A pipette's cylinder hangs on an inner body that must not move in the handle. This ring clamps it from below. Heights are from the handle's foot.

- Handle: M20 x 1 internal thread from 0 to 9.5 mm, then a plain 18.8 mm bore. A slot 9.2 mm wide interrupts the thread at the rear.
- Inner body: an 18.7 mm flange whose underside lies at 10.5 mm. Below it is a neck of 13.4 mm at most, which ends at 2 mm.
- An ejector collar rises to 1.6 mm, so nothing may stand lower than that.
- Throwing off a tip pulls the inner body down with 25 N, and a spring adds 7 N. The clamp force should be about 100 N, so that the joint never opens.
- Fitted once at assembly, with a face spanner from below.
- 15 to 40 °C, occasional 70% ethanol.
- Yearly need: 50,000.

The joint has to keep about 100 N against a pull of 25 + 7 = 32 N, for years. Glass-filled PBT is stiff and holds a clamp force better than an unfilled plastic. The 1 mm pitch is coarse enough to mould, with two slides, so nothing is cut afterwards.

The M20 thread is 6 mm long. Above it the ring goes on plain, 18.7 mm across, because the handle's thread stops 1 mm short of the flange. Its end face, 15.8 to 18.6 mm in diameter, presses on the flange: 100 N / 75.6 mm² = 1.3 MPa.

At the bottom a lip 1.8 mm thick closes in to 13.6 mm round the neck. Four notches, 2.5 mm wide, are cut through this lip for the spanner. The drive therefore needs no height below the thread, and the ring ends at 2 mm, clear of the ejector collar. Above the lip the ring is hollowed out, so that it has no thick section.

CAD program (FreeCAD, mm):

```python
"""Retaining nut. Clamps the inner body in the handle, so that the cylinder can't move against the piston's stops.

z = 0 is the ring's lower end, 2 mm above the handle's foot; z points up into the handle.
"""

import FreeCAD as App
import Part
from FreeCAD import Vector

SEAT = 2
DISC = 10.5
FOOT_D = 20
RETAINER_THREAD_L = 6


def outline(*points):
    """A face through points: (r, z) of a round piece."""
    corners = [Vector(x, 0, z) for x, z in points]
    return Part.Face(Part.makePolygon(corners + corners[:1]))


r, h = FOOT_D / 2, DISC - SEAT
profile = outline((6.8, 0), (r - 0.6, 0), (r, 0.6), (r, RETAINER_THREAD_L - 0.6), (9.35, RETAINER_THREAD_L), (9.3, h), (7.9, h), (7.8, 1.8), (6.8, 1.8))
nut = profile.revolve(Vector(0, 0, 0), Vector(0, 0, 1), 360)

# notches for a face spanner
notch = Part.makeBox(2, 2.5, 2, Vector(6.6 - 2 / 2, -2.5 / 2, 0))
for angle in (45, 135, 225, 315):
    nut = nut.cut(notch.rotated(Vector(0, 0, 0), Vector(0, 0, 1), angle))

result = nut
Part.show(result)
```
